- Short fixed axle that joins a roller to the hanging fin of a sliding glass panel.
- Datum: the fin's face and the roller's axis.
- Fin: 2 mm aluminium with a sloping slot 4.5 mm wide. An M4 x 10 screw comes through it from behind, over a 0.8 mm washer. The fitter slides the hub along the slot to set the height, then tightens.
- Bearing: sealed, 8 mm bore, 16 mm outside, 5 mm wide, its middle 9 mm from the fin. The inner ring, 10.6 mm across, stands still. Nothing else may rub.
- Tyre: 22 mm across and 7 mm wide, moulded round the bearing. Its near side is 5.5 mm from the fin.
- The fitter holds the hub with an ordinary spanner 5 mm thick, between fin and tyre.
- Load: 200 N down at the bearing. Damp air and drips.
- 80,000 a year. The bearing must stay on the hub before it is fitted.

The spanner settles the shape. The hub is a 10 mm hexagon, 5.5 mm long, which fills the gap between fin and tyre and gives the 5 mm jaws room. Bar stock already has this hexagon, so the hub is turned, tapped M4 and parted off in one set-up, in 304 stainless for the damp.

Next comes a collar, 1 mm long and 9.6 mm across. It touches only the inner ring and sets the bearing's middle at 9 mm. The journal is 7.99 mm, a push fit, since the inner ring does not turn. Beyond it a thin rim, 0.6 mm high, is staked out to 9.4 mm, so it traps the inner ring and clears the outer one.

The bearing's load tries to tip the hub on the fin with 200 x 9 = 1,800 N mm. Over the 5 mm from axis to flat, that asks 360 N of the screw, which an M4 can clamp with ease.

The model, in CadQuery:

```python
"""Roller hub."""

import math

import cadquery as cq

BEARING_BORE = 8
BEARING_W = 5
HUB_AF, HUB_HEX = 10, 5.5  # takes a combination spanner's 5 mm jaws between fin and tyre
HUB_COLLAR = 1
HUB_COLLAR_D = 9.6
HUB_THREAD = 4
RIM_D, RIM_H, RIM_BORE = 9.4, 0.6, 6.5  # the hub's rim, as staked over the inner ring
JOURNAL_D = BEARING_BORE - 0.01  # a push fit in the 688's bore; the ring stands still, and the staked rim clamps it

hub = (
    cq.Workplane("XY")
    .polygon(6, HUB_AF / math.cos(math.radians(30)))
    .extrude(HUB_HEX)
    .faces(">Z").workplane()
    .circle(HUB_COLLAR_D / 2)
    .extrude(HUB_COLLAR)
    .faces(">Z").workplane()
    .circle(JOURNAL_D / 2)
    .extrude(BEARING_W)
    .faces(">Z").workplane()
    .cskHole(HUB_THREAD, RIM_BORE, 118)
    .faces(">Z").workplane()
    .circle(RIM_D / 2)
    .circle(RIM_BORE / 2)
    .extrude(RIM_H)
)

result = hub
```
